- Presses powder into tablets: punch heads run against its rim, one after another, at 2.1 m/s.
- Peak force 150 kN, on hardened heads 31.6 mm across with a 16 mm flat.
- At the pinch, the heads' ends pass 120 mm from the axis.
- Turns on a sealed roller bearing of 110 mm outside diameter. Two snap rings on that bearing hold the part between them, their inner faces 43 mm apart.
- The fork round it is 54.2 mm wide inside. The nearest rail comes within 121 mm of the axis.
- Oil mist, some powder.
- 160 a year.

Contact stress rules this part. For a 16 mm wide flat on a 120 mm radius, 150 kN gives about 0.418 × √(150,000 × 206,000 / (16 × 120)) = 1,700 MPa. That calls for a fully hard rim, so the roll is D2, turned from a forged ring, hardened through, and ground on tread and bore.

The tread is 40 mm wide, 4.2 mm more than the head on each side, and has 2 mm radii at its edges. Its radius of 120 mm leaves 1 mm to the nearest rail.

The hub stands 1.5 mm proud on each side, to make up the 43 mm between the snap rings. Its faces stay 5.6 mm clear of the fork.

The load turns round the outer ring, which would creep in a loose bore. The bore is therefore 109.96 mm, a press fit.

The part in OpenSCAD (millimetres):

```openscad
// Pressure roll.

$fn = 360;

ROLL_BEARING_OUTSIDE = 110;  // sealed full-complement roller bearing NNF 5014 C3
ROLL_R = 120;
ROLL_HUB = 43;
ROLL_BORE = ROLL_BEARING_OUTSIDE - 0.04;  // P7: the load turns round this ring
RIM_W = 40;
RIM_FILLET = 2;
LEAD = 0.5;

// Points of an arc about c, from angle a to angle b.
function arc(c, r, a, b, n = 16) =
    [for (i = [0 : n]) c + r * [cos(a + (b - a) * i / n), sin(a + (b - a) * i / n)]];

module roll() {
    hub = ROLL_HUB / 2;
    rim = RIM_W / 2;
    bore = ROLL_BORE / 2;
    rotate_extrude()
        polygon(concat(
            [[bore + LEAD, -hub], [72, -hub], [75, -rim]],
            arc([ROLL_R - RIM_FILLET, -rim + RIM_FILLET], RIM_FILLET, -90, 0),
            arc([ROLL_R - RIM_FILLET, rim - RIM_FILLET], RIM_FILLET, 0, 90),
            [[75, rim], [72, hub], [bore + LEAD, hub]],
            [[bore, hub - LEAD], [bore, -hub + LEAD]]
        ));
}

roll();
```
